- Carries one plastic gear hub between two walls of a small gear case that is flooded with seawater.
- Datum: the inner wall's face toward the gears.
- Plain bushes with a 6 mm bore: one from −7.5 to 0, the other from 22 to 29.5. Behind each, a 9 mm hole runs on through the wall.
- The inner wall ends at −10, and nothing may stand out behind it. The outer wall ends at 41.
- The ABS hub lies from 0.3 to 21.7. Its bore is 7 mm, and it must turn with the shaft.
- Tooth forces up to 15 N (an estimate), at 81 rpm or less.
- Lubricated by seawater only.
- Needed: four a year.

The hub has to be driven without a key, and the ends must run wet in plain bushes. Stainless 316 resists seawater, but it can corrode in the narrow gaps of bushes and hub, so the case must be flushed with fresh water after use. I turn the shaft from both ends in a collet.

- The ends are 5.9 mm across, 0.1 mm under the bushes, so that water gets in and swelling does not seize them.
- The middle is knurled to 7.04 mm. It presses into the hub's 7 mm bore and bites into the ABS, so neither set screw nor flat is needed.
- The step also lets the running ends pass through the hub without touching it.
- The knurl tapers off over 1 mm at each end and stays within the hub's length, clear of the bushes.
- The shaft is 41.5 mm long, from −9.5, which is 0.5 mm inside the inner wall's back, to 2.5 mm beyond the outer bush. The hub has 0.3 mm of play at each end, so a shaft flush with the wall's back could stand out 0.3 mm behind it. This one stays at least 0.2 mm inside, and still reaches right through the inner bush. Its plain ends are 9.8 and 10.3 mm long, and the shorter one must go to the inner wall: the other way round, the shaft could stand out 0.3 mm. So I mark the shorter end's face.
- At mid-span, 15 N over 29.5 mm gives at most 5.5 MPa.

The model, in CadQuery:

```python
"""Gear shaft. The brief's datum lies at z = 92, and z runs toward the outer wall."""

import cadquery as cq

INNER = 114
CASE_X = 82
CASE_WALL_T = 10
GEAR_SHAFT_D = 6
GEAR_KNURL_D = 7

HUB_ENDS = (CASE_X + CASE_WALL_T + 0.3, INNER - 0.3)
RUN_R, PRESS_R = GEAR_SHAFT_D / 2 - 0.05, GEAR_KNURL_D / 2 + 0.02  # the middle is knurled
INNER_END = CASE_X + 0.5  # the hub's end play of 0.3 doesn't push it out behind the inner wall
GEAR_SHAFT_PROFILE = [
    (0, INNER_END),
    (RUN_R, INNER_END),
    (RUN_R, HUB_ENDS[0]),
    (PRESS_R, HUB_ENDS[0] + 1),
    (PRESS_R, HUB_ENDS[1] - 1),
    (RUN_R, HUB_ENDS[1]),
    (RUN_R, INNER + CASE_WALL_T),
    (0, INNER + CASE_WALL_T),
]

result = (
    cq.Workplane("XZ")
    .polyline(GEAR_SHAFT_PROFILE)
    .close()
    .revolve(360, (0, 0), (0, 1))
    .faces("<Z or >Z")
    .edges()
    .chamfer(0.4)
)
```
